The main brush of a robot vacuum cleaner is driven by a small motor, and this is the first gear, fixed on the motor's plain 2.3 mm shaft. It drives an acetal wheel of 45 teeth, module 0.5, 20° pressure angle, profile shift −0.35, at a centre distance of 14.5 mm. The wheel's teeth are 3.8 mm wide and begin 8.0 mm from the motor's mounting face; the shaft ends at 12 mm. The reduction has to be close to 3.5:1. The motor gives 0.008 N m at 9,500 rpm, and about 0.04 N m when the brush jams. It runs lightly greased in a closed case. Yearly need: 100,000.

45 / 13 gives 3.46:1, and 13 + 45 teeth at module 0.5 fit the 14.5 mm centres exactly. Thirteen teeth would be undercut at 20°, so I shift the profile by +0.35, which balances the wheel's −0.35.

In a jam the tooth force is 0.04 / 0.00325 = 12 N. The teeth would survive that in plastic, but a plastic bore would creep and slip on a plain shaft. Free-cutting brass keeps its grip, and is turned, drilled and hobbed from bar.

The bore is reamed to 2.28 mm, 0.02 mm under the shaft, with 1.7 mm of metal between it and the tooth roots. Whether the press fit holds 0.04 N m has to be tested on samples. The pinion is 4.2 mm wide, so it overlaps the wheel by 0.2 mm at each side and small errors in pressing don't cost tooth width. A 0.3 mm chamfer on the bore lets the shaft start straight; the tooth tips are chamfered at the same end.

The model, in CadQuery:

```python
"""Roller pinion."""

import math
import cadquery as cq

ROLLER_STAGES = [(0.5, 13, 45, 0.35), (0.8, 14, 22, 0.2), (0.8, 22, 26, -0.2)]


def at_angle(r, degrees):
    return r * math.cos(math.radians(degrees)), r * math.sin(math.radians(degrees))


def tip_r(module, count, shift):
    return module * (count / 2 + min(shift + 1, 1.25))


def teeth(module, count, shift):
    """A spur gear of 20 degrees with a tooth on +x, thinned for a backlash of 0.2 module; each flank is an arc through its involute."""
    pitch, alpha = module * count / 2, math.radians(20)
    base, root, tip = pitch * math.cos(alpha), pitch + module * (shift - 1.25), tip_r(module, count, shift)
    involute = lambda a: math.tan(a) - a
    half = lambda r: math.degrees((math.pi / 2 + 2 * shift * math.tan(alpha) - 0.1) / count + involute(alpha) - involute(math.acos(min(base / r, 1))))
    foot = max(base, root)
    middle = foot + (tip - foot) * 0.45
    profile = cq.Workplane("XY").moveTo(*at_angle(root, -half(foot)))
    for k in range(count):
        a = 360 * k / count
        if foot > root:
            profile = profile.lineTo(*at_angle(foot, a - half(foot)))
        profile = (
            profile
            .threePointArc(at_angle(middle, a - half(middle)), at_angle(tip, a - half(tip)))
            .threePointArc(at_angle(tip, a), at_angle(tip, a + half(tip)))
            .threePointArc(at_angle(middle, a + half(middle)), at_angle(foot, a + half(foot)))
        )
        if foot > root:
            profile = profile.lineTo(*at_angle(root, a + half(foot)))
        profile = profile.threePointArc(at_angle(root, a + 180 / count), at_angle(root, a + 360 / count - half(foot)))
    return profile.close()


def pinion_of(stage):
    return teeth(stage[0], stage[1], stage[3])


ROLLER_PINION = (ROLLER_STAGES[0], 2.28, 4.2)
PINION_CHAMFER = 0.3


def make_pinion(stage, bore, width):
    """Its shaft enters at z = 0, which lies 7.8 mm from the motor's mounting face."""
    r, c = tip_r(stage[0], stage[1], stage[3]), PINION_CHAMFER
    tip_chamfer = (
        cq.Workplane("XZ")
        .polyline([(-(r - c - 1), -1), (-(r + 1), -1), (-(r + 1), c + 1)])
        .close()
        .revolve(360, (0, 0, 0), (0, 1, 0))
    )
    return (
        pinion_of(stage)
        .extrude(width)
        .faces("<Z")
        .workplane(origin=(0, 0, 0))
        .hole(bore)
        .faces("<Z")
        .edges(cq.selectors.NearestToPointSelector((0, 0, 0)))
        .chamfer(c)
        .cut(tip_chamfer)
    )


result = make_pinion(*ROLLER_PINION)
```
